Please design a propeller blade for a 249 g quadcopter. Two of them make a rotor that turns anticlockwise, seen from above.

Each blade swings freely, 90 degrees each way, on an upright post 3.8 mm in diameter, whose axis is 4.25 mm from the motor's shaft. The post stands between the motor's top and a round cap, 5.3 mm apart. The cap is 13 mm across, centred on the shaft. At the blades' height the aircraft's body comes within 61.9 mm of the shaft, so stay inside 61. Below them, a wing of the body reaches in to 54 mm from a rear rotor's shaft; its top lies 1.6 mm above the motor's top.

A rotor should lift 0.65 N at about 9,300 rpm for 6 mN m, and 1.2 N at about 12,700 rpm for 11. Top speed is 15,000 rpm. Hover time depends on this part, so keep drag and mass low. Blades get knocked by grass, and owners replace them. Dry air, 0 to 40 °C. Volume: 1.2 million a year.

A long blade hovers on less power, so the tip goes out to 59.3 mm, 2.6 mm short of the body's flank. Over the wing the blade's underside runs some 2.8 mm clear, and still over 1 mm when the blade droops at rest. The pitch is 66 mm, which means a blade angle of 27 degrees at 21 mm from the shaft and 10 degrees at the tip. The loft rounds its stations off, which leaves 25 degrees at 21 mm; the chord is widest at 25 mm, with 15.1 mm, and narrows outward.

I injection mould it in glass-filled nylon, which is stiff and survives knocks. The section keeps about 0.85 mm so that the melt reaches the tip. Only the last millimetre bevels down, to a trailing edge of 0.25 mm over most of the span.

The blade weighs about 0.8 g, centred 28 mm out. At 15,000 rpm it pulls with 0.0008 x 0.028 x 1,571² = 55 N. The neck, about 5 mm², sees some 11 MPa, and the eye's two 0.9 mm walls about 6.

The eye is bored 3.9 mm and is 5.1 mm high. That leaves 0.1 mm of play across the post and 0.2 along it, so the blade swings freely and its own pull straightens it.

CAD program (CadQuery, mm):

```python
"""Blade CCW. The origin lies on the post's axis, at the eye's lower end; the blade points to +x, and the motor's shaft stands at x = -4.25."""

import math
import cadquery as cq

BLADE_PIVOT = 4.25
BLADE_BOSS_H = 5.1
POST_D = 3.8
BLADE_PLAY = 0.1
ROTOR_PITCH, CONING = 66, 2
BLADE = [  # radius, chord, thickness at the crest and at the trailing edge
    (5.6, 4, 1.6, 1.2), (9, 5, 1.5, 0.7), (14, 11, 1.2, 0.25), (21, 15.4, 1.1, 0.25), (33, 14.6, 1, 0.25), (48, 10.8, 0.9, 0.25), (56, 8, 0.85, 0.25), (59.3, 5.6, 0.85, 0.25),
]
BLADE_WEB, BLADE_BEVEL = 0.85, 1  # the section keeps the thickness that the melt needs, and runs out to its edge in a short bevel
BLADE_Z = 4.1


def polar(r, degrees):
    return r * math.cos(math.radians(degrees)), r * math.sin(math.radians(degrees))


def turned(point, degrees):
    c, s = polar(1, degrees)
    return point[0] * c - point[1] * s, point[0] * s + point[1] * c


def between(table, at):
    """The row of a table that lies at that first value."""
    a, b = next(((a, b) for a, b in zip(table, table[1:]) if at <= b[0]), table[-2:])
    return [u + (v - u) * (at - a[0]) / (b[0] - a[0]) for u, v in zip(a, b)]


def rail(poles, knots, samples=6):
    """An edge along the quadratic B-spline of these poles and knots, drawn through points on each of its spans."""
    def mix(p, q, t):
        return p + (q - p) * t

    points, parameters = [], []
    for i in range(2, len(poles)):
        for j in range(samples):
            t = knots[i] + (knots[i + 1] - knots[i]) * j / samples
            a = mix(poles[i - 2], poles[i - 1], (t - knots[i - 1]) / (knots[i + 1] - knots[i - 1]))
            b = mix(poles[i - 1], poles[i], (t - knots[i]) / (knots[i + 2] - knots[i]))
            points.append(mix(a, b, j / samples))
            parameters.append(t)
    return cq.Edge.makeSpline(points + [poles[-1]], parameters=parameters + [knots[-1]])


def sculpt(rings, blends, bend):
    """A solid lofted through flat polygons. Each corner is rounded over its blend, and each kink from ring to ring over bend."""
    def rounded(ring):
        out = []
        for k, (p, r) in enumerate(zip(ring, blends)):
            a, b = (p + (q - p) * min(r / (q - p).Length, 0.45) for q in (ring[k - 1], ring[(k + 1) % len(ring)]))
            out += [a, (a + b) * 0.25 + p * 0.5, b]
        return out

    rings = [rounded([cq.Vector(*p) for p in ring]) for ring in rings]
    poles, knots, run = [rings[0]], [0, 0, 0], 0
    for k, (a, b) in enumerate(zip(rings, rings[1:])):
        step = sum((q - p).Length for p, q in zip(a, b)) / len(a)
        cut = min(bend / step, 0.45)
        t0, t1 = cut * (k > 0), 1 - cut * (k < len(rings) - 2)
        poles += [[p + (q - p) * ((t0 + t1) / 2) for p, q in zip(a, b)], b]
        knots += [run + step * t for t in (t0, t1) if 0 < t < 1]
        run += step
    rails = [rail(line, knots + [run] * 3) for line in zip(*poles)]
    starts = range(0, len(rails), 3)
    corners = [cq.Solid.makeLoft([cq.Wire.assembleEdges([e]) for e in rails[k:k + 3]]).Faces()[0] for k in starts]
    sides = [cq.Face.makeRuledSurface(rails[k + 2], rails[(k + 3) % len(rails)]) for k in starts]
    faces = [face for pair in zip(corners, sides) for face in pair]
    rims = [cq.Wire.assembleEdges([end(f.Edges(), key=lambda e: e.Center().x) for f in faces]) for end in (min, max)]
    shell = cq.Shell.makeShell(faces + [cq.Face.makeFromWires(rim) for rim in rims])
    return cq.Solid.makeSolid(shell).fix()


def blade_section(r, chord, thick, edge):
    """Leading edge, crest, start of the bevel and trailing edge on the aerofoil's mean line at a radius, as (y, z), and the thickness at each; the leading edge is toward +y."""
    pitch = math.degrees(math.atan(ROTOR_PITCH / (2 * math.pi * r))) * min(1, max(r - 5.6, 0) / 14)
    z = min(BLADE_Z, BLADE_Z - (9 - r) * 0.05) + (r - 9) * math.tan(math.radians(CONING)) * (r > 9)
    nose, crest, tail = (0.45 * chord, -0.025 * chord), (0.15 * chord, 0.035 * chord), (-0.55 * chord, -0.025 * chord)
    line = [(y, z + rise) for y, rise in (turned(p, pitch) for p in (nose, crest, between([tail, crest], tail[0] + BLADE_BEVEL), tail))]
    web = max(BLADE_WEB, edge + 0.2)
    return line, (web - 0.1, thick, web, edge)


def make_blade_ccw():
    rings = []
    for row in BLADE:
        stations = list(zip(*blade_section(*row)))
        rings.append([(row[0] - BLADE_PIVOT, y, z + s * t / 2) for s in (1, -1) for (y, z), t in stations[::s]])
    blade = cq.Workplane(obj=sculpt(rings, (0.5, 6, 0.5, 0.1, 0.1, 0.5, 6, 0.5), 6))
    top = (POST_D + 2) / 2
    boss = cq.Solid.makeCone(
        top, top - BLADE_BOSS_H * math.tan(math.radians(0.6)), BLADE_BOSS_H,
        cq.Vector(0, 0, BLADE_BOSS_H), cq.Vector(0, 0, -1),
    )
    eye = cq.Workplane("XY", origin=(0, 0, -1)).circle((POST_D + BLADE_PLAY) / 2).extrude(8)
    return blade.union(cq.Workplane(obj=boss)).cut(eye)


result = make_blade_ccw()
```
